A steel damper piston, 19.8 mm across, runs in a drawn steel tube of 21 mm bore, within 0.08 mm, and must not touch it. Design the band that goes between them.

Take the piston's rod-side face as datum. The full diameter runs from 1 to 13 mm. It has two grooves, 18.8 mm at the floor and 2 mm wide, which start at 2.5 and 6.5 mm. In front of the face are valve discs and a plate, 17 mm across, and oil must flow freely round them.

The band guides the piston against side load. It also seals when the rod is pulled out, when the oil on the rod side stands up to 120 bar higher. Speeds reach 1 m/s, in mineral oil. Yearly need 100,000.

Low friction on a drawn bore, and a material that can be pressed into grooves while hot, point to carbon-filled PTFE. The band is an endless ring turned from tube, so there is no gap to leak. It is slipped on, then pressed into the grooves and sized in a hot die.

It covers the piston from 1 to 10 mm at 20.88 mm diameter, 0.12 mm under the nominal bore, which makes it the bearing. In the tightest tube, 20.92 mm, a band only 0.06 mm under the nominal bore would be 0.02 mm too large and drag. This one clears that tube by 0.04 mm. Two inner ribs fill the grooves. The skirt seals on the tube, so the pressure pushes on the whole ring between piston and nominal bore, 38 mm², with about 460 N. The ribs carry that on 61 mm² of groove flank, at 8 MPa.

Toward the rod a 3 mm skirt flares to 21.08 mm, just over the nominal bore and equal to the widest. When the rod is pulled, the higher pressure gets inside the skirt and presses it on the tube. Inside it stays at 19.8 mm, which leaves 1.4 mm round the discs for oil.

CAD program (FreeCAD, mm):

```python
"""Piston band."""

import FreeCAD as App
import Part
from FreeCAD import Vector

PISTON_D = 19.8
SEAT_H = 1
GROOVE_D, GROOVE_W, GROOVE_Z = 18.8, 2, (2.5, 6.5)  # they key the band
BAND_D, BAND_W = 20.88, 9  # the endless band covers the piston and guides it, clear of the tightest bore, 20.92
SKIRT_D, SKIRT_L = 21.08, 3  # its skirt, drawn free, seals in rebound: the oil presses it on the bore

skirt = Part.makeCone(SKIRT_D / 2, BAND_D / 2, SKIRT_L, Vector(0, 0, SEAT_H - SKIRT_L))

band = Part.makeCylinder(BAND_D / 2, BAND_W, Vector(0, 0, SEAT_H)).fuse(skirt)

piston = Part.makeCylinder(PISTON_D / 2, BAND_W + SKIRT_L + 2, Vector(0, 0, SEAT_H - SKIRT_L - 1))
for z in GROOVE_Z:
    key = Part.makeCylinder(BAND_D / 2, GROOVE_W, Vector(0, 0, z)).cut(
        Part.makeCylinder(GROOVE_D / 2, GROOVE_W + 2, Vector(0, 0, z - 1))
    )
    piston = piston.cut(key)

result = band.cut(piston)
Part.show(result)
```
